- Job: carry and cool 24 TO-247 thyristors in a wall-hung voltage stabiliser. Two conduct at once: 1.15 V x 2 x 50 A = 115 W. Stay under 80 °C in 40 °C air, which fans draw upward.
- Datum: x right, y up, z forward from the tops of four posts at x ±110, y ±46 mm. The case back is at z -32. A 4.2 mm tapping screw, driven from the front, holds the sink to each post.
- Thyristors: two level rows, back to back, tabs at y ±6.3. Twelve shared M3 screws at z 21.5, x -105 to 93, pitch 18.
- Under the tabs: 0.3 mm insulating pads with 3.8 mm holes. Live metal starts 3.6 mm from each screw's axis; creepage 4 mm.
- Circuit board: rear face at z 42.5. M3 screws at y 0, x -114 to 102, pitch 36; 35 mm M3 standoffs at x 0 and ±110, y ±58.
- Thyristor comb: 6 mm locating eye at (-6, 0).
- Earth ring: M5 at (-70, -58). Thermistor: M3 at (-6, 28).
- Yearly: 3,000.

Heat enters at only two places along the rows, so the sink must spread it. A level stem, 12 mm thick, carries both rows. The plate behind it, 240 x 130 mm, thins from 8 mm at the stem to 3.5 mm at its edges, where less heat flows.

An extrusion would have its fins parallel to the stem, across the rising air. I use 211 pins, 26 mm long, which let it through and add 211 x π x 5.1 x 26 = 0.088 m². That asks for a casting. A gravity die in A356 allows risers that feed the thick stem, and the pins taper by 2° to leave the die.

The thyristor seats are milled flat. The screw bores are 7 mm, countersunk to 8 mm, so creepage round the pad's hole is 1.7 + 0.3 + 2.1 = 4.1 mm. Seven bosses on the stem carry the board; the middle one is milled to 5.9 mm for the comb. The 80 °C limit is to be tested.

The model, in CadQuery:

```python
"""Heat sink."""

import math
import cadquery as cq

CLEAR_M4 = 4.5
DRAFT = 1
INPUT_TAPS = (153, 169, 186, 205, 226, 249)  # only their number counts here: six channels in each row
SINK_L = 240
SINK_W = 130
SINK_EDGE, SINK_ROOT = 3.5, 8
RIB_PITCH, RIB_H, RIB_FOOT, RIB_TOP, RIB_FIRST, RIB_COUNT = 4, 1.5, 2.6, 1.2, 14, 13
STEM_T, STEM_H, STEM_BOSS_H, STEM_BOSS_D = 12, 36, 6.5, 6.5
STEM_TAPPED, STEM_DRILLED = 7.5, 10
STEM_FOOT, STEM_STOCK = 11, 1  # the seats are milled from this height up
PIN_D, PIN_L, PIN_FLARE, PIN_DRAFT, CAST_R = 6, 26, 1, 2, 1.5
PIN_PITCH, PIN_GRID = (11, 11.6), (21, 11)
POST_FOOT = (22, 18)
POST_PITCH = (220, 92)
STANDOFF, STANDOFF_PITCH = (3, 35, 6, 8), (POST_PITCH[0] / 2, 116)
BOARD_SEAT = STEM_H + STEM_BOSS_H
SINK_PAD_D, SINK_PAD_H = 11, BOARD_SEAT - STANDOFF[1]
STEM_BORE, STEM_MOUTH = 7, 8  # round each screw, and countersunk: 4 of creepage from a tab's 7.2 relief, through the pad's hole, to the stem
SCR_AT = 21.5  # the row of screws over the rear face
COMB_PIN = 5.9
COMB_EYE = 6
SENSOR_Y, SENSOR_PAD_H = 28, 9  # the thermistor lies midway along the rows
SINK_EARTH = (-70, -58)
CHANNEL_PITCH, CHANNEL_FIRST = 36, -96
CHANNELS = [CHANNEL_FIRST + k * CHANNEL_PITCH for k in range(len(INPUT_TAPS))]
PAIR_X = (-CHANNEL_PITCH / 4, CHANNEL_PITCH / 4)  # the two antiparallel thyristors of a channel
SCR_X = [x + dx for x in CHANNELS for dx in PAIR_X]
STEM_SCREW_X = [CHANNEL_FIRST + (k - 0.5) * CHANNEL_PITCH for k in range(len(CHANNELS) + 1)]
ROW_MID = (CHANNELS[0] + CHANNELS[-1]) / 2


def grid(dx, dy, nx=2, ny=2, at=(0, 0)):
    return [(at[0] + (i - (nx - 1) / 2) * dx, at[1] + (j - (ny - 1) / 2) * dy) for i in range(nx) for j in range(ny)]


def tan(angle):
    return math.tan(math.radians(angle))


SENSOR_HOLE = (ROW_MID, SENSOR_Y)
POST_HOLES = grid(*POST_PITCH)
STANDOFF_HOLES = grid(*STANDOFF_PITCH, 3, 2)
STEM_HOLES = [(x, 0) for x in STEM_SCREW_X]


def sink_face(y):
    """The plate thickens from its edge to the stem."""
    return SINK_ROOT + (SINK_EDGE - SINK_ROOT) * (y - STEM_T / 2) / ((SINK_W - STEM_T) / 2)


def sink_casting():
    ribs, top = [RIB_FIRST + k * RIB_PITCH for k in range(RIB_COUNT)], STEM_T / 2 + STEM_STOCK
    half = [(top, STEM_H), (top + (STEM_H - SINK_ROOT) * tan(2 * DRAFT), SINK_ROOT)]
    rib = ((-RIB_FOOT / 2, 0), (-RIB_TOP / 2, RIB_H), (RIB_TOP / 2, RIB_H), (RIB_FOOT / 2, 0))
    half += [(y + dy, sink_face(y + dy) + up) for y in ribs for dy, up in rib]
    half += [(SINK_W / 2 - SINK_EDGE * tan(3 * DRAFT), SINK_EDGE), (SINK_W / 2, 0)]
    clearings = [*((at, (POST_FOOT[0] + PIN_D) / 2 - 1) for at in POST_HOLES), *((at, PIN_D) for at in (*STANDOFF_HOLES, SENSOR_HOLE)), (SINK_EARTH, PIN_D + 2)]
    field = [at for at in grid(*PIN_PITCH, *PIN_GRID) if all(math.dist(at, hole) > room for hole, room in clearings)]

    root, tip = PIN_D / 2 + PIN_FLARE, PIN_D / 2 - (PIN_L - PIN_FLARE) * tan(PIN_DRAFT)
    pin = (
        cq.Workplane("XZ")
        .polyline([(0, -PIN_L), (tip, -PIN_L), (PIN_D / 2, -PIN_FLARE), (root, 0), (0, 0)])
        .close()
        .revolve(360, (0, 0, 0), (0, 1, 0))
        .val()
    )

    stem_root = half[1][0]
    casting = (
        cq.Workplane("YZ", origin=(-SINK_L / 2, 0, 0))
        .polyline(half[::-1] + [(-y, z) for y, z in half])
        .close()
        .extrude(SINK_L)
        .edges(cq.selectors.BoxSelector((-1, -stem_root - 0.1, SINK_ROOT - 0.1), (1, stem_root + 0.1, SINK_ROOT + 0.1)))
        .fillet(CAST_R)
    )
    end = SINK_L / 2 - BOARD_SEAT * tan(2 * DRAFT)
    drafted = (  # draft on both ends
        cq.Workplane("XZ", origin=(0, SINK_W, 0))
        .polyline([(-SINK_L / 2, 0), (SINK_L / 2, 0), (end, BOARD_SEAT), (-end, BOARD_SEAT)])
        .close()
        .extrude(2 * SINK_W)
    )
    casting = casting.intersect(drafted)

    apart = (STANDOFF_PITCH[1] - POST_PITCH[1]) / 2
    pads = (  # pads for the board's standoffs; the corner ones seat the posts' screws too
        cq.Workplane("XY")
        .rarray(STANDOFF_PITCH[0], POST_PITCH[1] + apart, 3, 2)
        .slot2D(apart + SINK_PAD_D, SINK_PAD_D, 90)
        .extrude(SINK_PAD_H, taper=PIN_DRAFT)
    )
    casting = casting.union(pads)
    for points, z, d, high in (([SENSOR_HOLE], 0, SINK_PAD_D, SENSOR_PAD_H), ([SINK_EARTH], 0, SINK_PAD_D, SINK_PAD_H),
                               (STEM_HOLES, STEM_H, STEM_BOSS_D, STEM_BOSS_H), ([(ROW_MID, 0)], STEM_H, COMB_EYE + 2 * STEM_STOCK, STEM_BOSS_H)):
        bosses = (
            cq.Workplane("XY", origin=(0, 0, z))
            .pushPoints(points)
            .circle(d / 2 + high * tan(PIN_DRAFT))
            .extrude(high, taper=PIN_DRAFT)
        )
        casting = casting.union(bosses)
    casting = casting.edges(cq.selectors.NearestToPointSelector((ROW_MID, 0, STEM_H))).fillet(CAST_R)

    pins = cq.Workplane("XY").pushPoints(field).eachpoint(lambda at: pin.moved(at))
    return casting.union(pins)


seats = (  # seats of the thyristors
    cq.Workplane("XY", origin=(0, 0, STEM_FOOT))
    .pushPoints([(0, -0.75 * STEM_T), (0, 0.75 * STEM_T)])
    .rect(SINK_L, STEM_T / 2)
    .extrude(STEM_H)
)
milling = (  # the middle boss is milled round, and locates the comb
    cq.Workplane("XY", origin=(ROW_MID, 0, STEM_H))
    .circle(STEM_T)
    .circle(COMB_PIN / 2)
    .extrude(STEM_BOSS_H)
)
sink = sink_casting().cut(seats).cut(milling)

sink = (
    sink.copyWorkplane(cq.Workplane("XY", origin=(0, 0, BOARD_SEAT)))
    .pushPoints(POST_HOLES)
    .hole(CLEAR_M4)
    .pushPoints([SINK_EARTH])
    .hole(5)  # M5
    .pushPoints([*STANDOFF_HOLES, SENSOR_HOLE])
    .hole(3)  # M3
    .pushPoints(STEM_HOLES)
    .hole(3, STEM_TAPPED)  # M3
    .pushPoints(STEM_HOLES)
    .hole(2.5, STEM_DRILLED)
)
for side in (-1, 1):
    face = cq.Plane(origin=(0, side * STEM_T / 2, SCR_AT), xDir=(1, 0, 0), normal=(0, side, 0))
    sink = (
        sink.copyWorkplane(cq.Workplane(face))
        .pushPoints([(x, 0) for x in SCR_X])
        .cskHole(STEM_BORE, STEM_MOUTH, 90, STEM_T)
    )

result = sink
```
